A motor drive's front shows six lit digits above five keys. This part covers both. The datum is the digits' centre: x right, y up, heights from the panel's seat.
- The digit block is 30 × 7.6 mm, and its face is 7 mm high.
- Keys of 4.8 × 4.3 mm stand at x −12.2 and every 6.25 mm on, at y −7.5, and rise to 11 mm. Their common rubber base, 32 × 7 mm, must be held down at 8.4 mm.
- Two 2.2 mm tapping screws come from behind at (−13.2, −14.3) and (13.3, 6.5), and reach 5.9 mm above the seat.
- Below y −11.3 it stands in a recess. At the seat this runs from x −19.1 to 19.0 and down to y −17.7. The drive's top edge is at y 11.7.
- Unlit digits shouldn't show. The material must be self-extinguishing.
- 20,000 a year.

Smoked polycarbonate looks black until the digits light, and comes in a V0 grade. The shape is an open box, 37.7 × 28.2 mm at its foot and 10 mm high, moulded with 1° of draft and parted at its foot. It clears the recess by 0.2 mm at the foot.

Walls and front are 1.6 mm, so the underside lies at 8.4 mm: it presses on the keys' base and stays 1.4 mm off the digits. The pane is sunk 0.25 mm below the rim, which keeps the polished face off a bench.

The key openings are 5.1 × 4.6 mm, 0.15 mm clear all round. Two posts reach from the front down to the seat. Their holes are 1.8 mm wide and 7 mm deep, so the screws cut their own thread and don't bottom. Each post runs into the wall beside it: the upper one reaches 3.1 mm outward from its screw's middle, the lower one only 2.9 mm. At 3.1 mm the lower post would come through the drafted outside of the wall, by up to 0.05 mm between 6.8 and 8.5 mm above the seat, which would show and be a slight undercut. At 2.9 mm it stays at least 0.15 mm inside. The inner edge under the pane has a 0.8 mm radius. Low cheeks, 0.8 mm thick, run along both sides.

The model, in CadQuery:

```python
"""Display window. x and y count from the drive's corner, z from its mounting face: the digits' centre is at x 61.2, y 138.3, and the panel's seat at z 160."""

import math
import cadquery as cq

DEPTH = 170
STEP_Y = 127
STEP_Z = 160
WINDOW_X, WINDOW_Y, WINDOW_WALL, CHEEK_T = (42.3, 80), (120.8, 149), 1.6, 0.8
KEY, KEY_X, KEY_PITCH, KEY_Y, KEYS = (4.8, 4.3), 49, 6.25, 130.8, 5
WINDOW_SCREWS = ((48, 124), (74.5, 144.8))
KEYS_AT = [(KEY_X + k * KEY_PITCH, KEY_Y) for k in range(KEYS)]


def rounded(a, b, radius):
    return cq.Sketch().rect(a, b).vertices().fillet(radius)


def block(a0, a1, b0, b1, radius, start, end, draft=0):
    """An upright block with rounded corners; with draft it narrows from start to end."""
    return (
        cq.Workplane("XY", origin=((a0 + a1) / 2, (b0 + b1) / 2, start))
        .placeSketch(rounded(a1 - a0, b1 - b0, radius))
        .extrude(end - start, taper=draft)
    )


under = DEPTH - WINDOW_WALL

window = block(*WINDOW_X, *WINDOW_Y, 1.4, STEP_Z, DEPTH, 1)
cheeks = block(WINDOW_X[0] - CHEEK_T, WINDOW_X[1] + CHEEK_T, STEP_Y + 0.6, WINDOW_Y[1] - 2, 0.6, STEP_Z, DEPTH - 3, 1)
room = (
    block(
        WINDOW_X[0] + WINDOW_WALL, WINDOW_X[1] - WINDOW_WALL,
        WINDOW_Y[0] + WINDOW_WALL, WINDOW_Y[1] - WINDOW_WALL,
        1.2, STEP_Z, under, 1,
    )
    .faces(">Z")
    .edges()
    .fillet(WINDOW_WALL / 2)
)
# the polished pane
pane = block(WINDOW_X[0] + 2.2, WINDOW_X[1] - 2.2, WINDOW_Y[0] + 2, WINDOW_Y[1] - 2, 0.5, DEPTH - 0.25, DEPTH)
window = window.union(cheeks).cut(room).cut(pane)

for (x, y), length in zip(WINDOW_SCREWS, (5.2, 5.4)):  # the lower post is shorter, so that it stays inside the drafted wall
    middle = y + math.copysign(length / 2 - 2.3, y - KEY_Y)
    post = (
        cq.Workplane(cq.Plane((x, middle, under + 0.1), (1, 0, 0), (0, 0, -1)))
        .placeSketch(rounded(4.6, length, 1.2))
        .extrude(under + 0.1 - STEP_Z, taper=0.6)
    )
    window = window.union(post)

screw_holes = (
    cq.Workplane("XY", origin=(0, 0, STEP_Z))
    .pushPoints(WINDOW_SCREWS)
    .circle(1.8 / 2)
    .extrude(7, taper=0.5)
)
window = window.cut(screw_holes)

for x, y in KEYS_AT:
    a, b = (KEY[0] + 0.3) / 2, (KEY[1] + 0.3) / 2
    window = window.cut(block(x - a, x + a, y - b, y + b, 0.5, under, DEPTH))

result = window
```
